- Lets an operator choose how far a three-prong claw opens, by hand, for all prongs at once.
- It lies on the claw's hub, round a pilot of Ø8.95, and can be lifted 0.5 mm.
- Each prong has a stop nose, 3 mm thick, that swings inward as the claw opens. Stopped 18.5 mm from the axis it gives a span of 190 mm; at 20 mm, 161; at 21.5 mm, 129; at 23 mm, 93. All four are wanted. The noses arrive 120° apart, between 0.5 and 1.3 mm above the hub's face.
- The hub has keys at the same three angles: 5.4 mm wide, 0.3 mm high, from 23.7 to 25 mm out. They should lock the setting.
- A spring, Ø15.2, presses down with 3 to 11 N.
- Loads are small: the prongs falling open.
- Needed: 3,000 a year.

Four spans for three prongs make twelve notches, 30° apart, so one turn changes all three prongs together. Their bottoms lie at 18.5, 23, 21.5 and 20 mm from the axis, and the pattern repeats three times.

A flat part with such a rim is quickest cut by laser, with no die to pay for. The sheet is 5052 aluminium, 1.5 mm thick, so every nose lands on the edge of the notch and not over or under it. It is anodised black.

The notches are 6 mm wide. That clears the 3 mm noses and leaves 0.3 mm on each side of the hub's keys. All notches end inside the keys' 23.7 mm, so any setting drops over them, and a lift of 0.5 mm frees the disc from them. It turns only with the claw shut: in an open claw the noses stand in the notches and block it, lifted or not. At Ø50 the rim reaches the keys' outer ends. More than 4 mm of metal is left between neighbouring notches, and corners of R0.8 are kind to fingers. The 9.3 mm hole turns freely on the pilot.

CAD program (CadQuery, mm):

```python
"""Stop disc."""

import cadquery as cq

PRONG_ANGLES = (90, 210, 330)
DISC_D, DISC_T, DISC_NOTCH_W, DISC_CORNER = 50, 1.5, 6, 0.8
DISC_HOLE = 9.3
DISC_NOTCH_R = (18.5, 23, 21.5, 20)  # four openings, three times round

notches = DISC_NOTCH_R * len(PRONG_ANGLES)

disc = cq.Workplane("XY").circle(DISC_D / 2).extrude(DISC_T)
for k, bottom in enumerate(notches):
    notch = (
        cq.Workplane("XY")
        .box(DISC_D, DISC_NOTCH_W, DISC_T, centered=(False, True, False))
        .translate((bottom, 0, 0))
        .rotate((0, 0, 0), (0, 0, 1), k * 360 / len(notches))
    )
    disc = disc.cut(notch)

disc = disc.edges("|Z").fillet(DISC_CORNER)
disc = disc.faces(">Z").workplane(origin=(0, 0, 0)).hole(DISC_HOLE)

result = disc
```
